The spine is the beam that carries a robot's 1.3 m brush head. Sizes are from the middle of the brush axis: x forward, y up, z along it.

The beam lies against the hood's rear wall, at x = -92.5. Through that wall it takes two hinge brackets (four M6 each, 36 mm square, centred at y = 60, z = ±256.5), a handle (M5, y = 60, z = ±70) and the hood (M4, y = 40 and 80, z = ±432 and ±637). A cable and a water tube cross it in 16 mm sleeves at y = 60, z = ±150. Two M4 cable clips sit on top, at z = 250 and 390. At each end an 8 mm flange joins it to an end plate at z = ±684.

The bristles sweep a 65 mm radius. At one end the head reaches z = 754; if that corner catches, 400 N pushes it straight back. Wet, outdoors; 400 a year.

A catch at the corner is the worst load: 400 N, about 480 mm outside the nearest bracket bolts, makes 192 N m. I choose a 20 x 60 mm tube with 2 mm walls. Bent the weak way, and less the two 9 mm bolt holes in one wall, its section is about 1,570 mm³, so it sees 122 MPa. 6061-T6 yields at about 276 away from welds.

Upright, the 60 mm side gives the brackets' 36 mm bolt square a flat seat, and the 20 mm depth keeps 13 mm clear of the bristles.

The walls are too thin to tap, and nobody can reach inside. So the holes are sized for rivet nuts: 6 mm for M4, 7 for M5 and 9 for M6, through the near wall only. The two 16 mm holes for cable and tube go through both walls.

The tube is sawn to 1,352 mm, which leaves room for the flanges, and drilled in a jig. It is powder-coated once they are welded on.

The part in CadQuery (millimetres):

```python
"""Spine. The tube inside the hood's rear wall that carries the head. The origin is the tube's middle, at x = -82.5, y = 60, z = 0 from the middle of the brush."""

import cadquery as cq

BOTH = (-1, 1)
PLATE_T = 3
LUG_T = 5
RIVET_NUT = {4: (6, 10), 5: (7, 12), 6: (9, 14)}  # the hole and the length
INNER_Z = 241
GAP_Z = INNER_Z + PLATE_T
PIVOT_GAP = 10
LUG_Z = GAP_Z + PIVOT_GAP + LUG_T / 2
HOOD_END = 687
HOOD_LOW = 30
END_Z = HOOD_END - PLATE_T
SPINE_W = 20
SPINE_H = 60
SPINE_WALL = 2
FLANGE_T = 8
SPINE_Y = HOOD_LOW + SPINE_H / 2
SPINE_END = END_Z - FLANGE_T
SPINE_SCREWS = [(SPINE_Y + k * 20, s * z) for z in (432, 637) for s in BOTH for k in BOTH]
FOOT_PITCH = 36
FOOT_BOLTS = [(SPINE_Y + k * FOOT_PITCH / 2, s * LUG_Z + j * FOOT_PITCH / 2) for s in BOTH for j in BOTH for k in BOTH]
GROMMET_Z = 150
GROMMET_D = 16
HANDLE_FEET = 140
CLIPS = (250, 390)


def box_tube(width, height, wall, end):
    outer = cq.Workplane("XY").rect(width, height).extrude(end, both=True).edges("|Z").fillet(wall)
    inner = cq.Workplane("XY").rect(width - 2 * wall, height - 2 * wall).extrude(end, both=True)
    return outer.cut(inner)


def side_holes(points, d, depth):
    """Holes from the tube's -x side, at (y, z) from the middle of the brush."""
    side = cq.Workplane("YZ", origin=(-SPINE_W / 2, -SPINE_Y, 0))
    return side.pushPoints(points).circle(d / 2).extrude(depth)


HANDLE_SCREWS, GROMMETS = ([(SPINE_Y, s * z) for s in BOTH] for z in (HANDLE_FEET / 2, GROMMET_Z))
INTO_SPINE = {4: SPINE_SCREWS, 5: HANDLE_SCREWS, 6: FOOT_BOLTS}

spine = box_tube(SPINE_W, SPINE_H, SPINE_WALL, SPINE_END)
spine = spine.cut(side_holes(GROMMETS, GROMMET_D, SPINE_W))
for size, screws in INTO_SPINE.items():
    spine = spine.cut(side_holes(screws, RIVET_NUT[size][0], SPINE_WALL))
spine = spine.cut(
    cq.Workplane("XZ", origin=(0, SPINE_H / 2, 0))
    .pushPoints([(0, z) for z in CLIPS])
    .circle(RIVET_NUT[4][0] / 2)
    .extrude(SPINE_WALL)
)

result = spine
```
